A stepper on the end of a moving gantry drives a shaft by a short endless belt; this part holds the motor. From the motor's axis and front face: the seat below is flat, 32.5 mm under the axis, with two M5 threads 46.5 mm behind the face, 16 mm to each side. The motor stands before the face: 56.4 mm square, pilot 38.1 mm, screws on a 47.14 mm square, flange 5 mm thick. The 15 mm wide belt runs centred 22 mm behind it.

The motor must move 5 mm inboard to slip the belt on and 2 mm outboard to tighten it. A bearing block stands 38.7 mm inboard. The seat ends 41 mm outboard and 78 mm behind the face. Belt pull reaches 200 N. Sixty are needed a year.

The job needs one upright face and one foot, square to each other. Hot-rolled steel angle, 63 × 63 × 5 mm, has both already, but a leg may be 1 mm out of square. That is 0.9°, and a toothed belt wants its shafts parallel within about 0.25°. So a 62 mm length is sawn off and the foot's underside is milled square to the upright, which leaves the foot about 4 mm thick at its thinnest. Then the piece is only bored, slotted and tapped.

The foot points backward, under the belt. That puts its two screws behind the belt, where a key reaches them from above while the belt is on.

The foot slots are 5.5 × 12.5 mm. They are offset so that the plate can go 5 mm in and 2 mm out. Fully in, its edge still clears the bearing block by 38.7 − 31 − 5 = 2.7 mm.

The upright has a 38.5 mm pilot hole and four M5 threads. Its 5 mm thickness gives one screw diameter of thread, so no nuts are needed behind the belt. Powder coating finishes it.

The part in FreeCAD (millimetres):

```python
"""X motor plate, drawn where it stands on the gantry: the motor's axis is at x = 1156.7, z = 970.5 and its front face at y = 61.5.
+x is outboard, +y lies behind the face, and the seat is z = 938."""

import math
import FreeCAD as App
import Part
from FreeCAD import Vector

CLEAR = {3: 3.4, 4: 4.5, 5: 5.5, 6: 6.6, 8: 9, 14: 15}  # clearance holes


def grid(us, vs):
    return [(u, v) for u in us for v in vs]


def row(count, pitch, middle=0):
    return [middle + (k - (count - 1) / 2) * pitch for k in range(count)]


def square(pitch, u=0, v=0):
    return grid(row(2, pitch, u), row(2, pitch, v))


SEAM_Z = 840
BLOCK_TOP = 28
HTD3 = (3, 0.8, 0.38)
NEMA23 = (56.4, 56, 47.14, 38.1, 8, 21, 5)


def pitch_r(belt, teeth):
    return belt[0] * teeth / math.tau


def centres(belt, length, small, large):
    """Distance between the axes of two pulleys in an endless belt."""
    r, big = pitch_r(belt, small), pitch_r(belt, large)
    rest = length - math.pi * (r + big)
    return round((rest + math.sqrt(rest**2 - 8 * (big - r) ** 2)) / 4, 1)


Y_BEAM = (80, 60)
Y_TOP = SEAM_Z + Y_BEAM[1]
SMALL_TEETH = 20
LARGE_TEETH = 60
END_LOW = Y_TOP + BLOCK_TOP
END_PLATE = 10
BEAM_LOW = END_LOW + END_PLATE
X_SHAFT_X = 1092
X_MOTOR_X = X_SHAFT_X + centres(HTD3, 255, SMALL_TEETH, LARGE_TEETH)
X_MOTOR_V = 61.5
X_MOTOR_Z = 970.5
X_MOTOR_ANGLE, X_MOTOR_PLATE, X_MOTOR_PILOT, X_MOTOR_FEET = 63, 5, NEMA23[3] + 0.4, grid(row(2, 32, X_MOTOR_X), [108])
X_MOTOR_SLIDE = (-5, 2)  # in to slip the belt on, out to tension it


def slots(length, width, points, start, end):
    """Upright slot cutters, long in x."""
    r, half = width / 2, (length - width) / 2
    cutters = []
    for x, y in points:
        wire = Part.Wire([
            Part.LineSegment(Vector(x - half, y - r, start), Vector(x + half, y - r, start)).toShape(),
            Part.Arc(Vector(x + half, y - r, start), Vector(x + half + r, y, start), Vector(x + half, y + r, start)).toShape(),
            Part.LineSegment(Vector(x + half, y + r, start), Vector(x - half, y + r, start)).toShape(),
            Part.Arc(Vector(x - half, y + r, start), Vector(x - half - r, y, start), Vector(x - half, y - r, start)).toShape(),
        ])
        cutters.append(Part.Face(wire).extrude(Vector(0, 0, end - start)))
    return cutters


def drill(shape, d, points, start, end):
    """Round holes along y at (x, z) points."""
    return shape.cut([Part.makeCylinder(d / 2, end - start, Vector(x, start, z), Vector(0, 1, 0)) for x, z in points])


def shifted(points, by):
    return [(u + by[0], v + by[1]) for u, v in points]


front, back, foot, (slack, tight) = X_MOTOR_V, X_MOTOR_V + X_MOTOR_PLATE, BEAM_LOW + X_MOTOR_PLATE, X_MOTOR_SLIDE
toe, top = front + X_MOTOR_ANGLE, BEAM_LOW + X_MOTOR_ANGLE
left, right = row(2, 62, X_MOTOR_X)
profile = [(front, BEAM_LOW), (toe, BEAM_LOW), (toe, foot), (back, foot), (back, top), (front, top), (front, BEAM_LOW)]
piece = Part.Face(Part.makePolygon([Vector(left, y, z) for y, z in profile])).extrude(Vector(right - left, 0, 0))
piece = drill(piece, X_MOTOR_PILOT, [(X_MOTOR_X, X_MOTOR_Z)], front, back)
piece = drill(piece, 5, square(NEMA23[2], X_MOTOR_X, X_MOTOR_Z), front, back)
piece = piece.cut(slots(CLEAR[5] + tight - slack, CLEAR[5], shifted(X_MOTOR_FEET, (-(slack + tight) / 2, 0)), BEAM_LOW, foot))

result = piece
Part.show(result)
```
